An upright sheet can covers the motor on a robot's elbow. I need the foot by which it stands on the hub and comes off for service.

Everything is concentric. The hub's flat top is 370 outside and 336 inside, with six M5 threads on a 354 circle, the first on the arm's line. The can's shell is a rolled 5052 tube, 325 outside, 2 thick and 560 high; it must be joined to the foot for good. Shell, lid and a hose bracket weigh about 5 kg and swing with the arm at up to 30°/s. Cables and motor need a clear opening of 300. Occasional slurry splashes. Two a year.

The shell is narrower than the hub's bore, so something must bridge from 325 out to the screws at 354. A flat ring does it, laser-cut from 5 mm 5052, the shell's own alloy, so the two weld well.

The inside is 315. The 2 mm shell then stands fully on the ring, with 3 mm of ledge left inside it, and the opening stays above 300. The outside is 390, 10 past the hub all round.

Six 5.5 holes meet the hub's threads. An M5 head there keeps about 10 mm from the shell, enough for the weld and a key. For 5 kg the screws are far from loaded; six of them keep the ring flat on the hub. Both edges are broken by 0.4.

The part in FreeCAD (millimetres):

```python
"""Can ring. Z is the elbow's axis and X the arm's line; the hub's flat top, on which the ring lies, is at z = 555."""

import math
import FreeCAD as App
import Part
from FreeCAD import Vector

EDGE_BREAK, HAND_HOLE = 0.4, 200  # on large plates: the outline, and openings that are longer than this all round; small plates are tumbled
M5_CLEARANCE = 5.5


def ring(pcd, count, z=0, start=None):
    """A bolt circle about Z; it starts half a step from X unless told otherwise."""
    start = 180 / count if start is None else start
    angles = [math.radians(start + k * 360 / count) for k in range(count)]
    return [Vector(pcd / 2 * math.cos(a), pcd / 2 * math.sin(a), z) for a in angles]


HUB_Z = (295, 555)
CAN_D = 325
CAN_TOP = 1120
CAN_RING = (390, 5)
CAN_BOLTS = ring(354, 6, HUB_Z[1], 0)


def rod(d, z0, z1):
    return Part.makeCylinder(d / 2, z1 - z0, Vector(0, 0, z0))


def break_edges(plate):
    """Breaks the cut edges of a flat piece on both faces."""
    faces = sorted(plate.Faces, key=lambda face: face.Area)[-2:]
    edges = [edge for face in faces for wire in face.Wires if wire.Length > HAND_HOLE for edge in wire.Edges]
    return plate.makeChamfer(EDGE_BREAK, edges)


def make_can_ring():
    flange = rod(CAN_RING[0], HUB_Z[1], HUB_Z[1] + CAN_RING[1])
    flange = flange.cut(rod(CAN_D - 10, HUB_Z[1], CAN_TOP))
    flange = break_edges(flange)
    return flange.cut([Part.makeCylinder(M5_CLEARANCE / 2, CAN_RING[1], p) for p in CAN_BOLTS])


result = make_can_ring()
Part.show(result)
```
